A fault lamp shows through the steel face of a fan module, and this small piece holds it there.

- Face: sheet 0.8 mm thick with a round 5.2 mm hole. The piece goes in from the front by hand and must stay without a nut.
- Lamp: a standard 3 mm LED with a 3.8 mm collar at its base, 5.2 mm long from base to tip. It comes in from behind, must not fall out forwards, and is fixed with a drop of glue. Its tip should be level with the front of the piece.
- The hole's edge must be hidden.
- V-0, black, air to 45 °C, 100,000 a year.

Snapping in by hand calls for springy plastic, so it is moulded in black PA6 V0. A 6 mm flange, 0.7 thick, hides the 5.2 mm hole; the shank behind it is 5.1.

Two fingers hold it. They reach forward from a ring at the back, 3.6 mm long and 0.6 thick, with barbs 0.3 beyond the hole's edge that spring out 0.1 behind the sheet. The barbs' crests begin 3.3 mm from the fingers' root, so strain on the way in is 1.5 x 0.6 x 0.3 / 3.3² = 2.5%, a little more for their curved section. Fingers running back from the flange would have only the sheet's thickness between root and barb.

The 3.9 mm bore passes the LED's 3.8 mm collar from behind. The mouth narrows to 2.6, so the 3 mm dome seats in it and cannot come through. The mould's halves meet in a plane through the axis, and one slide forms the bore.

The model, in CadQuery:

```python
"""Bezel. Its flange lies on z = 0. Two barbed fingers reach forward from its rear ring and spring out behind the steel face; the lamp's dome seats in its mouth."""

import cadquery as cq

T = 0.8
PLAY = 0.1
LAMP_HOLE = 5.2
BEZEL_D = 6
BEZEL_H = 0.7
BEZEL_MOUTH = 2.6
BEZEL_L, BEZEL_BORE, FINGER_L, FINGER_W, FINGER_SLIT, BARB = 5.5, 3.9, 3.6, 1.6, 0.7, 0.3  # its fingers strain 2.5% on the way in
ROUND = 0.3

shank, bore, barb, ledge = (LAMP_HOLE - PLAY) / 2, BEZEL_BORE / 2, LAMP_HOLE / 2 + BARB, -T - PLAY

barbs = (
    cq.Workplane("XZ")
    .polyline([
        (bore, ledge),
        (barb, ledge),
        (barb, ledge - BARB),
        (shank, ledge - FINGER_L / 2),
        (bore, ledge - FINGER_L / 2),
    ])
    .close()
    .revolve(360, (0, 0, 0), (0, 1, 0))
    .intersect(
        cq.Workplane("XY", origin=(0, 0, -BEZEL_L))
        .box(BEZEL_D, FINGER_W, BEZEL_L, centered=(True, True, False))
    )
)

# U-shaped slit around each finger
slit = FINGER_W / 2 + FINGER_SLIT
slits = (
    cq.Workplane("YZ")
    .polyline([
        (-slit, ledge - FINGER_L),
        (-slit, ledge + FINGER_SLIT),
        (slit, ledge + FINGER_SLIT),
        (slit, ledge - FINGER_L),
        (FINGER_W / 2, ledge - FINGER_L),
        (FINGER_W / 2, ledge),
        (-FINGER_W / 2, ledge),
        (-FINGER_W / 2, ledge - FINGER_L),
    ])
    .close()
    .extrude(BEZEL_D, both=True)
)

bezel = (
    cq.Workplane("XZ")
    .moveTo(BEZEL_MOUTH / 2, 0)
    .lineTo(BEZEL_MOUTH / 2, BEZEL_H)
    .lineTo(BEZEL_D / 2 - ROUND, BEZEL_H)
    .tangentArcPoint((BEZEL_D / 2, BEZEL_H - ROUND), relative=False)
    .lineTo(BEZEL_D / 2, 0)
    .lineTo(shank, 0)
    .lineTo(shank, -BEZEL_L + ROUND)
    .tangentArcPoint((shank - ROUND, -BEZEL_L), relative=False)
    .lineTo(bore, -BEZEL_L)
    .lineTo(bore, ledge)
    .close()
    .revolve(360, (0, 0, 0), (0, 1, 0))
    .cut(slits)
    .union(barbs)
)

result = bezel
```
